The flight controller of a drone senses motion, so it must be shielded from the rotors' shake, 43 Hz in hover. It rides on this part, which stands on four soft mounts of 0.4 N/mm each.

From the centre of the part, in mm:
- mounts at (±36, ±17), 9 across at the top, with M3 threads 5 deep;
- controller above, 60 x 44 x 20, 75 g, with M3 threads 6 deep at (24, 17) and (−24, −17);
- battery straps stand at y = ±24.9, and cables drop at x = ±55; neither may be touched as the part sways.

Sheltered by a canopy; 60 a year.

With four mounts of 0.4 N/mm and some 90 g on them, the controller floats at √(1,600 / 0.09) / 2π = 21 Hz, about half the rotors' hover frequency. Roughly a third of the shake then gets through. The tray has to be stiff and simple; its own weight hardly matters.

A flat plate of 2 mm 6061-T6, laser-cut, does it. It measures 86 x 45 mm: enough to surround the mounts' holes, and 2.4 mm short of the straps on either side. Short M3 x 6 screws reach 4 mm into both the mounts and the controller.

Six 3.4 mm holes take four mounts and two controller screws. A 36 mm square window in the middle saves 7 g. Corners are rounded to 5 mm.

CAD program (OpenSCAD, mm):

```openscad
// Pilot tray.

$fn = 96;

CLEAR_3 = 3.4;  // clearance hole
PLATE_T = 2;
PILOT_DAMPERS = [36, 17];
PILOT_TRAY = [86, 45];
PILOT_WINDOW = 36;
PILOT_SCREW = 24;
SIDES = [1, -1];

module rounded_rectangle(size, r) {
    offset(r = r)
        square([size.x - 2 * r, size.y - 2 * r], center = true);
}

module corners(x, y) {
    for (b = SIDES, a = SIDES)
        translate([a * x, b * y])
            children();
}

linear_extrude(height = PLATE_T)
    difference() {
        rounded_rectangle(PILOT_TRAY, 5);
        rounded_rectangle([PILOT_WINDOW, PILOT_WINDOW], 4);
        corners(PILOT_DAMPERS.x, PILOT_DAMPERS.y)
            circle(d = CLEAR_3);
        for (side = SIDES)
            translate([side * PILOT_SCREW, side * PILOT_DAMPERS.y])
                circle(d = CLEAR_3);
    }
```
